Two battery packs hang under a drone in a box. We need its side wall, preferably one part for left and right. Lengths run rearward from the hub's centre, heights up from the floor's top face.

- The floor is 2 mm thick. The roof is a 3 mm plate with its underside at 93 mm. Both can be slotted; separate posts carry the floor.
- The front panel's outer face is at -99 mm, and the door shuts at 103 mm.
- An obstacle sensor sits outside each wall, on two M2.5 screws at -53 and -37 mm, height 20 mm.
- The left wall carries a door latch on two M3 screws at 54 and 65 mm, height 58 mm.
- The opened door's stop presses on the right wall's outer face with about 290 N, at 72 mm, over nearly its full height.
- The wall must not short a damaged pack.
- 200 a year, used outdoors.

Next to lithium packs the wall should insulate, and it should be light. Phenolic laminate, 2 mm thick, does both, and a router cuts the whole part from flat sheet without tooling.

The panel is 202 x 93 mm. Three 14 mm tabs on each long edge stand in slots in floor and roof, so the wall needs no screws of its own. They project 1.8 mm into the floor and 2.8 mm into the roof, 0.2 mm short of the far faces.

Two of the three pairs are toward the rear. The last begins 3 mm behind the door stop's line, so that load goes almost straight into floor and roof. I estimate 55 MPa there, against about 100 MPa for the laminate; that is still to be tested.

Round 3.2 mm reliefs beside each tab let the cutter leave square shoulders. Both walls have all four holes, so one flat part serves either side; the latch holes stay empty on the right.

The part in CadQuery (millimetres):

```python
"""Bay side."""

import cadquery as cq

M3_CLEAR = 3.4
M25_CLEAR = 2.9
PLATE_T = 3
LOWER_Z = 390
BAY_T = 2
BAY_FRONT = -97
BAY_REAR = 103
BAY_FLOOR = 297
BAY_H = LOWER_Z - BAY_FLOOR
TAB_L = 14
SIDE_TABS = (-55, 45, 82)
LATCH_AT = (40, 355)
LATCH_SCREWS = (14, 25)
SENSOR_SCREW = 8
SENSOR_Z = BAY_FLOOR + 20
SIDE_SENSOR_Y = -45
RELIEF_D = 3.2


def tabs(outline, places, z, tip, s):
    """Tabs along a wall's edge at z, drawn in direction s, with a relief at each root for the cutter."""
    for u in places:
        start, end = u - s * TAB_L / 2, u + s * TAB_L / 2
        outline = (
            outline.lineTo(start - s * RELIEF_D, z)
            .threePointArc((start - s * RELIEF_D / 2, z + s * RELIEF_D / 2), (start, z))
            .lineTo(start, tip)
            .lineTo(end, tip)
            .lineTo(end, z)
            .threePointArc((end + s * RELIEF_D / 2, z + s * RELIEF_D / 2), (end + s * RELIEF_D, z))
        )
    return outline


def make_bay_side():
    outline = cq.Workplane("XY").moveTo(BAY_FRONT - BAY_T, 0)
    outline = tabs(outline, SIDE_TABS, 0, -BAY_T + 0.2, 1)
    outline = outline.lineTo(BAY_REAR, 0).lineTo(BAY_REAR, BAY_H)
    outline = tabs(outline, SIDE_TABS[::-1], BAY_H, BAY_H + PLATE_T - 0.2, -1)
    return (
        outline.lineTo(BAY_FRONT - BAY_T, BAY_H)
        .close()
        .extrude(BAY_T)
        .pushPoints([(SIDE_SENSOR_Y + s * SENSOR_SCREW, SENSOR_Z - BAY_FLOOR) for s in (1, -1)])
        .circle(M25_CLEAR / 2)
        .cutThruAll()
        .pushPoints([(LATCH_AT[0] + u, LATCH_AT[1] - BAY_FLOOR) for u in LATCH_SCREWS])
        .circle(M3_CLEAR / 2)
        .cutThruAll()
    )


result = make_bay_side()
```
